The road wheels of a small tracked vehicle are built up and glued with epoxy. This piece closes a wheel's inner end and helps to hold its rim on its hub. A second disc does the same at the outer end.

- Rim: a piece of PVC pipe, 70 mm outside and 67 mm inside.
- Hub: an aluminium tube, 10 mm outside, on the same axis.
- Rim and hub end in one plane on the inner side. Nothing may stand out beyond it, as a bearing's 12 mm flange seats on the hub's end. Inside the rim there is 32 mm of free depth.
- Up to 162 N on the wheel, pressing the rim toward the hub.
- Wet grass; the face can be painted.
- Ten wheels a vehicle, 500 a year.

With 500 a year, a flat disc that can be routed many to a sheet saves the cost of a mould. Plywood takes epoxy well and is light.

Even if this disc carried the whole 162 N alone, a 1.5 mm thickness would bear on the 10 mm hub with 162 / (10 x 1.5) = 11 MPa. The other disc shares that load, so I keep to 1.5 mm.

The outside is 66.7 mm, which leaves 0.15 mm all round for glue in the pipe. The hole is 10.1 mm, a closer 0.05 mm a side, so the hub stays centred while the epoxy sets. The disc lies wholly inside the rim, flush with its end. Paint seals the face and the grain against the wet.

The part in CadQuery (millimetres):

```python
"""Wheel back. It is glued into the rim, flush with its inner end."""

import cadquery as cq

WHEEL_D = 70
RIM_WALL = 1.5
BACK_T = 1.5
GLUE_GAP = 0.1
RIM_GAP = 0.3
WHEEL_HUB_D = 10
DISC_SPIGOT_D = WHEEL_D - 2 * RIM_WALL - RIM_GAP

result = (
    cq.Workplane("XY")
    .circle(DISC_SPIGOT_D / 2)
    .circle((WHEEL_HUB_D + GLUE_GAP) / 2)
    .extrude(BACK_T)
)
```
